This wall parts a water purifier's plumbing bay from its column bay and ties the frame together. Sizes are in mm from the cabinet's centre at floor level: x forward, y toward the columns, places as x/z.

It fills x=-283 (rear panel) to 190 (bulkhead) and z=82 (base) to 1085 (mains tray). The 4 mm base has 5.6 mm locating holes at x=-200 and 110, y=1.

Plumbing face, y=0: valves and switches on pairs of M4 screws 44 apart, level at -100/670, -189/395, -235/590, -15/245, -189/475, 50/880, 5/960, upright at -109/880, 65/165. Tubes and cables are tied to it.

Column face: a dock bar. Its fittings, 19.6 across, seat on it through the wall at z=740, x=-235, -205, -130, -100, -25, 5, 80, 110. M6 posts: -220/764, -115/764, -10/764, 95/764, -205/143, -100/143, 5/190, 110/190. Grommets, 22 mm: 5/1053, -150/135. Columns weigh up to 4 kg each, 82 out. Yearly: 400.

The wall has four neighbours to meet and dozens of fixing points to place. A sheet of 2 mm DC01 steel, laser cut, bent and powder coated, does this without special tools, and it can be welded into the frame.

Flanges 20 mm wide at rear, front and top give the welds their seams. All three turn toward the columns, so the plumbing face stays flat. They stop 6 mm short of the upper corners, where the bends would otherwise meet. At the foot, two 5 mm pegs reach 3 mm into the base and place the wall for welding.

Holes of 24 mm let the 19.6 mm fittings through, so they seal on the dock bar and not on the sheet. The M6 posts get 6.6 mm holes.

In 2 mm of steel an M4 screw would find under three threads, so the valve holes are 5.4 mm, for clinch nuts. Smaller holes take clips and cable ties.

The columns hardly load the sheet: 39 N x 82 / 621 is a pull of 5 N at an upper post.

The part in build123d (millimetres):

```python
"""Partition."""

from math import radians, tan
from build123d import *

FRONT = 285
REAR = -FRONT
BASE_Z = 78
BASE_T = 4
FRAME_T = 2
FLANGE = 20
FLOOR = BASE_Z + BASE_T
BACK = REAR + FRAME_T
RELIEF = 6  # flanges stop so far short of a corner
BULK_X = 190
PEG_W = 5
PEG_X = (-200, 110)
PAN_T = 2
TRAY_Z = 1085
GROMMET_HOLE = 22
CLINCH_HOLE = 5.4
HEAD_DRAFT = 1
HEAD_Z = 1014
NOZZLE_X = 302
NOZZLE_Y = 135
NOZZLE_NECK = 12
REACH = 28
VALVE_REACH = 38
FILTER_REACH = 55
ELBOW_H = 22
LINK_GAP = 14
LONG_GAP = 48
CLIP_OFF = 24
VALVE_SCREW = 22
LANE_Y = FRAME_T - ELBOW_H  # the plane of the plumbing
STEP, LONG_STEP, VALVE_STEP = 2 * REACH + LINK_GAP, 2 * REACH + LONG_GAP, REACH + VALVE_REACH + LINK_GAP
PORT_Y = (-140, -80, LANE_Y)
PORT_Z = 255
PORT_IN = 20
RO_SPOT = 1.2
UV_SPOT = 2.2
COLUMN_X = (-205, -100, 5, 110)
HIGH = 740
DOME = 60
SKIRT = 10
PREFILTER_L, COLUMN_L = 457, 410
RIM = DOME + SKIRT
COLUMN_IN, POST_OFF = -30, 24  # the inlet lies beside the outlet, and the post above, between the two
POST_HOLE = 6.6
EYE_OFF = 60
FOOT_Z = [HIGH - RIM - length - SKIRT for length in (PREFILTER_L, PREFILTER_L, COLUMN_L, COLUMN_L)]
DOCK_PORTS, DOCK_POSTS = [x + dx for x in COLUMN_X for dx in (COLUMN_IN, 0)], [x + COLUMN_IN / 2 for x in COLUMN_X]
RO_D = 100
RO_BASE_H = 25
RO_FEED = 309
RO_CONC = 26
RO_OFF = 25
UV_OFF = 10
RO_X, RO_Y, RO_Z = BULK_X - RO_D / 2 - RO_OFF, -165, 255
UV_D = 50
UV_SPAN = 200
UV_X = BULK_X - UV_D / 2 - UV_OFF
UV_Y = -70
UV_Z = 450
PUMP_X = (-10, -130)
PUMP_Y = -205
PUMP_PORT = 28
PUMP_H = 124
MOUNT = (15, 20)
PAN_FLOOR = FLOOR + PAN_T
REAR_TRUNK = -150
POWER_TRUNK = -52
FRONT_TRUNK = 145
TIE_HOLE = 4.5
TIE_SPAN = 10
TIES = {REAR_TRUNK: (1010, 920, 800, 690, 570, 430, 280, 205), POWER_TRUNK: (1010, 930, 820, 690, 600, 530, 420, 290, 210), FRONT_TRUNK: (990, 850, 700, 570, 470, 365)}
WALL_GROMMETS = [(COLUMN_X[2], 1053), (REAR_TRUNK, 135)]  # UP tube, wires to a leak sensor
X, Y, Z = Vector(1, 0, 0), Vector(0, 1, 0), Vector(0, 0, 1)


def at(point, z_dir=Z, x_dir=None):
    return Plane(origin=point, x_dir=x_dir, z_dir=z_dir).location


def on_wall(x, z, flow, side=-Y):
    return at((x, LANE_Y, z), side, flow)


def on_dock(x, leg=X):
    return at((x, FRAME_T, HIGH), -Y, leg)


A_IN, A_OUT, B_IN, B_OUT, D_IN, D_OUT, C_IN, C_OUT = DOCK_PORTS
RO_ROW, DIVERT_X, RO_LANE, TANK_LANE = PORT_Z + STEP, -15, 50, REAR + PORT_IN + LONG_GAP + REACH
DRAIN_ROW, DRAW_Z, TOP_FIT, BRANCH_Z, LOOP_Z = RO_ROW - 2 * VALVE_STEP, RO_ROW + STEP + 2 * VALVE_STEP, HIGH - STEP, HIGH - LONG_STEP, HIGH + 2 * STEP
RELIEF_Z, PERMEATE_X, LOOP_IN, SPLAY = BRANCH_Z - 2 * STEP, DIVERT_X + 2 * STEP, PUMP_X[1] - PUMP_PORT, X * tan(radians(10))
RO_FOOT, RELIEF_BOW, CONC_BOW = Vector(RO_X, RO_Y, RO_Z), (DIVERT_X - STEP, -70, RO_ROW), (168, -97, RO_Z - ELBOW_H)
NOZZLE_AT = [Pos(FRONT, 0, HEAD_Z) * Rot(0, -HEAD_DRAFT, 0) * Pos(NOZZLE_X - FRONT, s * NOZZLE_Y) for s in (-1, 1)]  # RO, UP
PLACES = {
    "Feed port": [at((REAR, PORT_Y[0], PORT_Z), X)],
    "Small port": [at((REAR, y, PORT_Z), X) for y in PORT_Y[1:]],
    "Elbow": [on_dock(A_IN, -Z), on_dock(A_OUT, Z - SPLAY), on_dock(B_IN, Z + SPLAY), on_dock(B_OUT, -Z), on_dock(C_IN, -Z), on_dock(C_OUT, -Z), on_dock(D_OUT, Z),
              at(RO_FOOT + (RO_SPOT - RO_D / 2, 0, RO_BASE_H + RO_FEED), -X, -Z), at(RO_FOOT, -Z, (PERMEATE_X - RO_X, LANE_Y - RO_Y, 0)),
              at(RO_FOOT + X * RO_CONC, -Z, (CONC_BOW[0] - RO_X - RO_CONC, CONC_BOW[1] - RO_Y, 0)), *[p * at(Z * NOZZLE_NECK, Z, -X) for p in NOZZLE_AT]],
    "Steel elbow": [at((UV_X - UV_D / 2 + UV_SPOT, UV_Y, z), -X, Z) for z in (UV_Z, UV_Z + UV_SPAN)],  # they face the lamp
    "Connector": [on_dock(D_IN)],
    "Regulator": [on_wall(A_IN, TOP_FIT, Z)],
    "Pressure switch": [on_wall(B_OUT, TOP_FIT, -Z), on_wall(TANK_LANE, RO_ROW + STEP, Z)],  # low, high
    "Cell": [on_wall(B_OUT, TOP_FIT - STEP, -Z), on_wall(DIVERT_X + STEP, RO_ROW, -X), on_wall(D_OUT, HIGH + STEP, Z)],  # feed, RO, UP
    # Inlet, divert, tank: without power the first and the last shut all four columns off from the mains and the tank
    "Valve": [on_wall(A_IN, TOP_FIT - VALVE_STEP, Z), on_wall(DIVERT_X, RO_ROW - VALVE_STEP, -Z), on_wall(TANK_LANE, DRAW_Z - VALVE_STEP, Z)],
    "Pure valve": [on_wall(RO_LANE, LOOP_Z, Z), on_wall(D_OUT, LOOP_Z + VALVE_STEP, Z), on_wall(D_OUT - REACH - LONG_GAP - VALVE_REACH, LOOP_Z, -X)],  # RO, UP, loop
    "Flush valve": [on_wall(DIVERT_X + VALVE_STEP, DRAIN_ROW, -X)],
    "Check valve": [on_wall(DIVERT_X - STEP, RO_ROW, -X), on_wall(TANK_LANE, DRAW_Z + STEP, -Z)],  # to the tank, from the loop
    "Relief valve": [on_wall(C_IN - STEP, RELIEF_Z, -X)],  # from behind the loop pump to the drain
    "Flow meter": [on_wall(C_IN, BRANCH_Z - STEP, Z)],
    "Final filter": [NOZZLE_AT[1] * Pos(-REACH - LINK_GAP - FILTER_REACH, 0, NOZZLE_NECK + ELBOW_H)],
    "Tee": [on_wall(DIVERT_X, RO_ROW, -X, -Z), on_wall(DIVERT_X, DRAIN_ROW, -X, Z), on_wall(TANK_LANE, RO_ROW, Z, X), on_wall(TANK_LANE, DRAW_Z, Z, (LOOP_IN - TANK_LANE, PUMP_Y - LANE_Y, 0)),
            on_wall(C_IN, BRANCH_Z, Z, -X), on_wall(D_OUT, LOOP_Z, Z, -X), on_wall(C_IN, RELIEF_Z, Z, -X), on_wall(DIVERT_X - STEP, DRAIN_ROW, -X, (0, RELIEF_BOW[1] - LANE_Y, RO_ROW - DRAIN_ROW))],
    "Union elbow": [on_wall(TANK_LANE, PORT_Z, -X, Z), on_wall(PERMEATE_X, RO_ROW, -X, -Z), on_wall(C_IN - STEP, BRANCH_Z, X, Z)],
    "Pump": [Pos(x, PUMP_Y, PAN_FLOOR + MOUNT[1]) for x in PUMP_X],
}
REACHES = {**dict.fromkeys(("Regulator", "Pressure switch", "Cell", "Check valve", "Relief valve", "Flow meter", "Tee", "Union elbow"), REACH),
           **dict.fromkeys(("Valve", "Pure valve", "Flush valve"), VALVE_REACH), "Final filter": FILTER_REACH}
MOUTHS = {"Feed port": {"out": Z * PORT_IN}, "Small port": {"out": Z * PORT_IN}, "Connector": {"out": Z * REACH},
          **dict.fromkeys(("Elbow", "Steel elbow"), {"out": X * REACH + Z * ELBOW_H}), "Pump": {"in": Z * PUMP_H - X * PUMP_PORT, "out": Z * PUMP_H + X * PUMP_PORT},
          **{kind: {"in": -X * r, "out": X * r, "side": Z * r} for kind, r in REACHES.items()}}
CLIPPED = {"Feed tube": "Valve-1.in", "Suction tube": "Cell-1.out", "Loop pressure tube": "Tee-7.in", "RO branch tube": "Pure valve-1.in", "RO outlet tube": "Pure valve-1.out", "UV inlet tube": "Elbow-6.out"}
VALVES = {"inlet valve": "Valve-1", "divert valve": "Valve-2", "tank valve": "Valve-3", "RO valve": "Pure valve-1", "UP valve": "Pure valve-2", "loop valve": "Pure valve-3", "flush valve": "Flush valve-1"}
SCREWED = ["Pressure switch-1", "Pressure switch-2", *VALVES.values()]


def place(copy):
    kind, number = copy.rsplit("-", 1)
    return PLACES[kind][int(number) - 1]


def mouth(port):
    """A push-fit mouth and the way that a tube leaves it."""
    copy, name = port.split(".")
    local = MOUTHS[copy.rsplit("-", 1)[0]][name]
    way = {"Elbow": X, "Steel elbow": X, "Pump": Z}.get(copy.rsplit("-", 1)[0], local.normalized())
    point = (place(copy) * Pos(local)).position
    return point, (place(copy) * Pos(local + way)).position - point


WALL_SCREWS = [(place(c) * Pos(0, s * VALVE_SCREW, 0)).position for c in SCREWED for s in (-1, 1)]
CLIPS = [point + way * CLIP_OFF for point, way in map(mouth, CLIPPED.values())]
POSTS = [*[(x, HIGH + POST_OFF) for x in DOCK_POSTS], *[(x, z - EYE_OFF) for x, z in zip(COLUMN_X, FOOT_Z)]]  # upper, lower


def rod(d, start, end):
    way = Vector(end) - Vector(start)
    return Solid.make_cylinder(d / 2, way.length, Plane(start, z_dir=way))


def block(low, high):
    return Solid.make_box(*(Vector(high) - Vector(low)), Plane(low))


def folded(plane, span, t, points, radii=None):
    """Bent sheet: its outer face runs through the points, with the metal on the left."""
    with BuildPart() as part:
        with BuildSketch(plane.offset(span[0])):
            with BuildLine():
                FilletPolyline(*points, radius=radii or 2 * t)
                offset(amount=t, side=Side.LEFT)
            make_face()
        extrude(amount=span[1] - span[0], dir=plane.z_dir)
    return part.part


def holes(plane, d, points, deep=4):
    return [rod(d, plane.from_local_coords((u, v, -deep)), plane.from_local_coords((u, v, deep))) for u, v in points]


def cut(*solids):
    add(list(solids), mode=Mode.SUBTRACT)


ACROSS = Plane((0, 0, 0), X, -Y)  # x and z on the partition

with BuildPart() as part:
    add(folded(Plane.XY, (FLOOR + RELIEF, TRAY_Z - RELIEF), FRAME_T, [(BACK, FLANGE), (BACK, 0), (BULK_X, 0), (BULK_X, FLANGE)]))
    add(folded(Plane.YZ, (BACK + RELIEF, BULK_X - RELIEF), FRAME_T, [(FLANGE, TRAY_Z), (0, TRAY_Z), (0, FLOOR)]))
    add([block((x - PEG_W / 2, 0, BASE_Z + 1), (x + PEG_W / 2, FRAME_T, FLOOR)) for x in PEG_X])
    cut(*holes(ACROSS, 24, [(x, HIGH) for x in DOCK_PORTS]), *holes(ACROSS, POST_HOLE, POSTS), *holes(ACROSS, GROMMET_HOLE, WALL_GROMMETS),
        *holes(ACROSS, CLINCH_HOLE, [(p.X, p.Z) for p in WALL_SCREWS]), *holes(ACROSS, TIE_HOLE, [(p.X, p.Z) for p in CLIPS]),
        *holes(ACROSS, TIE_HOLE, [(x + s * TIE_SPAN / 2, z) for x in TIES for z in TIES[x] for s in (-1, 1)]))

result = part.part
```
